This part ties a mobile robot's front axle beam to its welded steel frame; 50 are needed a year. Heights are from the ground, widths from the middle line. The beam is 280 mm long and 40 mm square, centred at height 158, and lies against the part's rear face with M8 threads at ±30 and ±80. Two frame rails have their inner faces at ±210, from height 225 to 250. A 25 mm square cross tube runs between them at that height, against the part's front face. Gussets 4 mm thick meet both faces at ±97. The steered tyres, 200 mm high, swing in to about ±150 beside the part. A kerb hit pushes the wheels rearward with an estimated 8.6 kN at height 100. The robot works outdoors, in spray.

The kerb's force pulls the beam away from this plate and twists it, because it acts 58 mm below the bolts. The plate has to carry that from four bolts to the gussets, the cross tube and the rails.

I use 8 mm S235, laser-cut and welded in. The inner bolts sit 67 mm from the nearest gusset, so the plate works in bending there. I estimate about 200 MPa against a yield of 235, which a kerb test must confirm.

The plate spans the full 420 mm between the rails. Below them it tapers to ±108, which clears the tyres and still leaves 9 mm outside each gusset for a weld. Its top edge stops at 246, 4 mm under the tube's top, to leave a step for the fillet. The bolt holes are 9 mm, with 12.5 mm of steel below them.

CAD program (CadQuery, mm):

```python
"""Front cheek. Lies on a cross tube from rail to rail, and carries the front beam; its gussets take a kerb's blow."""

import cadquery as cq

THICK_PLATE = 8
TUBE = 25
CLEAR = {3: 3.4, 4: 4.5, 5: 5.5, 6: 6.6, 8: 9, 10: 11}
HALF_WIDTH = 245
PANEL = 10
INNER = HALF_WIDTH - PANEL
FRAME_Z = 225
FRAME_TOP = FRAME_Z + TUBE
FRAME_IN = INNER - TUBE
GUSSET_Y = 97
FRONT_BEAM_Z, BEAM_SCREW_Y = 158, (-80, -30, 30, 80)

BEAM_BOLTS = [(y, FRONT_BEAM_Z) for y in BEAM_SCREW_Y]
CHEEK_LOW, CHEEK_TOP = FRONT_BEAM_Z - 17, FRAME_TOP - 4
SHOULDER_Y = 150

half = [(GUSSET_Y + 11, CHEEK_LOW), (SHOULDER_Y, FRAME_Z), (FRAME_IN, FRAME_Z), (FRAME_IN, CHEEK_TOP)]
shoulders = cq.selectors.BoxSelector(
    (-1, -SHOULDER_Y - 1, FRAME_Z - 1), (THICK_PLATE + 1, SHOULDER_Y + 1, FRAME_Z + 1)
)

cheek = (
    cq.Workplane("YZ")
    .polyline(half + [(-y, z) for y, z in half[::-1]])
    .close()
    .extrude(THICK_PLATE)
)
cheek = cheek.edges("|X").edges(shoulders).fillet(20)
cheek = cheek.edges("|X").edges("<Z").fillet(8)

bolt_holes = cq.Workplane("YZ").pushPoints(BEAM_BOLTS).circle(CLEAR[8] / 2).extrude(THICK_PLATE)

result = cheek.cut(bolt_holes)
```
